The robot's right forearm hides inside a car's front side panel and swings out 170° about an upright 1.5 mm elbow pin. That pin stands at x = −14, y = −30.5, measured from the ground midway between the car's side hinges, y toward the tail. The panel's two lugs leave z = 6.7 to 14.15 free. A coil spring 3.7 mm across sits on the pin from z = 12.6 up into a recess of the upper lug, with a 6 mm leg for the arm at its lower end; it gives 3 N·mm folded. Folded, the arm lies between a tray wall at x = −9.75 (ahead of y = −15.8 it draws in, to x = −6.2 at y = −22, and the tray's front reaches out to x = −10.5 from y = −32.9 on) and a wheel housing at x = −15.3, which at the arm's height runs from y = −24.4 to −8.2; a chassis wall stands at y = 2.4. Ears on the tray reach under it up to z = 7.35, from y = −13.2 to −7.2. Open, it must stop on the panel's corner post, whose flat face is at y = −30.2, outward of x = −18.7. It sees knocks and drops, and 100,000 are needed each year.

The neighbours beside the arm are upright walls, so it is a drafted outline drawn along the pin's axis: a simple ABS moulding without slides.

It is about 32 mm long from elbow to fingertips. The shaft is 4.9 mm wide to fit between tray and wheel housing, and the hand widens to over 5 mm behind the housing. From y = −22.5 on, the underside steps up to z = 8.6 and clears the tray's ears by 1.2 mm.

At the elbow, a 4.1 mm pocket 1.4 deep takes the lower part of the coil, and a groove beside it the leg. The bore is 1.7 mm. A small boss under the elbow carries the arm on the lower lug, so that it rubs on a ring and not on its whole face.

The outline ends in a shoulder, cut at the angle at which it lies flat on the post after 170°. Hollows from above keep the shaft and the hand from sinking, with walls of 1.3 mm. On their own they would miss three places: the elbow's inner corner, solid and about 4 mm thick, the wrist, solid and 3 mm thick, and the stretch beside and under the spring's leg, from y = −28 to −23, with wall and floor up to 3 mm thick. All three would sink. So the elbow's corner has a hollow from above at x = −9.7 to −10.8, y = −30 to −28.3, down to z = 8.3; the wall inward of it meets the post end-on. The wrist has a 1 mm slot at x = −12 to −13, y = −11.1 to −8.3, down to z = 9.9, between walls of 1 mm. The shaft's hollow, x = −11.1 to −13.4, starts at y = −27, and from y = −28 on the floor lies 1.3 mm above the underside. The spring's leg presses on the wall that ends at y = −27, 3.5 mm from the pin, with 3 / 3.5 = 0.9 N. Round the pin the elbow stays up to 2.8 mm thick; look for sinks there on the first mouldings.

The part in FreeCAD (millimetres):

```python
"""Forearm right."""

import math
import FreeCAD as App
import Part
from FreeCAD import Vector

WALL = 1.3
DRAFT = 1.0
GAP = 0.3
PIN_D = 1.5
PIN_PLAY = 0.2
ELBOW_SPRING = dict(wire=0.3, radius=1.7, turns=7.75, legs=(6, 3), wound=195)
ELBOW_X = 14.0
ELBOW_Y = -30.5
ELBOW_SWING = 170
POST_X = 18.7
POST_Y = -30.2
ARM_Z = (7.0, 13.9)
ARM_STEP = 1.6
ELBOW_POCKET_Z = 12.5
THRUST_D = 3.6
THRUST_H = 0.25
ARM_PLAN = [(11.2, -34.0, 0.4), (14.6, -33.4), (17.4, -32.1, 0.6), (17.2, -29.4, 1), (14.7, -26.8), (14.7, -11.5), (14.0, -10.5), (14.0, -8.3),
            (15.7, -7.8, 0.5), (15.7, -2.2, 0.8), (11.6, -2.2, 0.8), (10.4, -4.2, 0.5), (10.4, -8), (11.0, -8.6), (11.0, -10.5),
            (9.8, -11.5), (9.8, -25.5), (8.4, -28)]


def spot(axis, u, v, w):
    return {"x": Vector(w, u, v), "z": Vector(u, v, w)}[axis]


def rect(u0, u1, v0, v1):
    return [(u0, v0), (u1, v0), (u1, v1), (u0, v1)]


def outline(axis, w, points, inset=0.0):
    """A closed outline across an axis, with its corner radii, moved inward by inset."""
    spots = [Vector(p[0], p[1], 0) for p in points]
    sense = math.copysign(1, sum(a.cross(b).z for a, b in zip(spots, spots[1:] + spots[:1])))
    corners = []
    for k, p in enumerate(points):
        come, go = (spots[k] - spots[k - 1]).normalize(), (spots[(k + 1) % len(spots)] - spots[k]).normalize()
        turn = math.atan2(come.cross(go).z, come.dot(go)) * sense
        inward = Vector(-come.y - go.y, come.x + go.x, 0).normalize() * sense
        tip = spots[k] + inward * (inset / math.cos(turn / 2))
        r = max(p[2] - math.copysign(1, turn) * inset, 0.15) if p[2:] and p[2] else 0
        run, crest = r * abs(math.tan(turn / 2)), math.copysign(r / math.cos(turn / 2) - r, turn)
        corners.append([spot(axis, q.x, q.y, w) for q in (tip - come * run, tip + inward * crest, tip + go * run)])
    edges = []
    for (a, b, c), following in zip(corners, corners[1:] + corners[:1]):
        if (c - a).Length > 1e-6:
            edges.append(Part.Arc(a, b, c).toShape())
        if (following[0] - c).Length > 1e-6:
            edges.append(Part.LineSegment(c, following[0]).toShape())
    return Part.Wire(edges)


def lean(height, draft=DRAFT):
    return abs(height) * math.tan(math.radians(draft))


def pad(axis, points, start, end, draft=DRAFT):
    """An extrusion that narrows from start to end by its draft."""
    if not draft:
        return Part.Face(outline(axis, start, points)).extrude(spot(axis, 0, 0, end - start))
    return Part.makeLoft([outline(axis, start, points), outline(axis, end, points, lean(end - start, draft))], True, True)


def block(x, y, z, draft=DRAFT):
    """A box of three spans that narrows from the first z to the second."""
    return pad("z", rect(*x, *y), *z, draft)


def rod(x, y, d, start, end, draft=0.0):
    base, direction = Vector(x, y, start), Vector(0, 0, math.copysign(1, end - start))
    if not draft:
        return Part.makeCylinder(d / 2, abs(end - start), base, direction)
    return Part.makeCone(d / 2, d / 2 - lean(end - start, draft), abs(end - start), base, direction)


def arm_plan():
    # The outline ends in the shoulder that lies on the side panel's corner post when the elbow is open
    swing = App.Rotation(Vector(0, 0, 1), -ELBOW_SWING)
    shoulder = [swing.multVec(Vector(x - ELBOW_X, POST_Y - ELBOW_Y, 0)) for x in (POST_X + 1, POST_X - 1.7)]
    return [*ARM_PLAN, *((ELBOW_X + p.x, ELBOW_Y + p.y) for p in shoulder)]


def make_forearm_left():
    (low, top), step = ARM_Z, ARM_Z[0] + ARM_STEP
    leg_x = ELBOW_X - ELBOW_SPRING["radius"] - ELBOW_SPRING["wire"] / 2
    arm = pad("z", arm_plan(), top, low)
    under = pad("x", [(-27, low - 0.5), (-22.5, step), (0, step), (0, low - 0.5)], 5, 20, 0)
    arm = arm.cut(under)
    arm = arm.fuse(rod(ELBOW_X, ELBOW_Y, THRUST_D, low + 0.2, low - THRUST_H)).removeSplitter()
    # Grooves of the elbow block, cuff and fingers
    arm = arm.cut([rod(x, y, 0.9, low - 1, top + 1, DRAFT) for x, y in ((13.0, -33.7), (15.2, -33.15))])
    arm = arm.cut([block((x, x + 0.4), (-5.2, 0), (low, step + GAP), 0) for x in (11.9, 13.1, 14.3)]
                  + [block((5, 20), (-13.4, -13), (low, step + 0.25), 0)])
    # Spring pocket and hollows; the shaft's floor follows the underside. The wall that ends at y = -27 bears the spring's leg
    floor = under.translated(Vector(0, 0, WALL))
    arm = arm.cut([rod(ELBOW_X, ELBOW_Y, 4.1, ELBOW_POCKET_Z, top + 1, -DRAFT),
                   block((leg_x, 13.7), (ELBOW_Y, -26), (ELBOW_POCKET_Z, top + 1), 0),
                   block((leg_x - 0.04, 13.6), (-28, -21), (top + 1, low + WALL)).cut(floor),
                   block((11.1, 13.4), (-27, -12.4), (top + 1, low + WALL)).cut(floor),
                   block((9.7, 10.8), (-30, -28.3), (top + 1, low + WALL)),
                   block((12, 13), (-11.1, -8.3), (top + 1, step + WALL)),
                   block((11.7, 14.4), (-7, -3.6), (top + 1, step + GAP + WALL))])
    arm = arm.cut(rod(ELBOW_X, ELBOW_Y, PIN_D + PIN_PLAY, 0, top))
    return arm.removeSplitter()


part = make_forearm_left()

result = part.mirror(Vector(0, 0, 0), Vector(1, 0, 0))
Part.show(result)
```
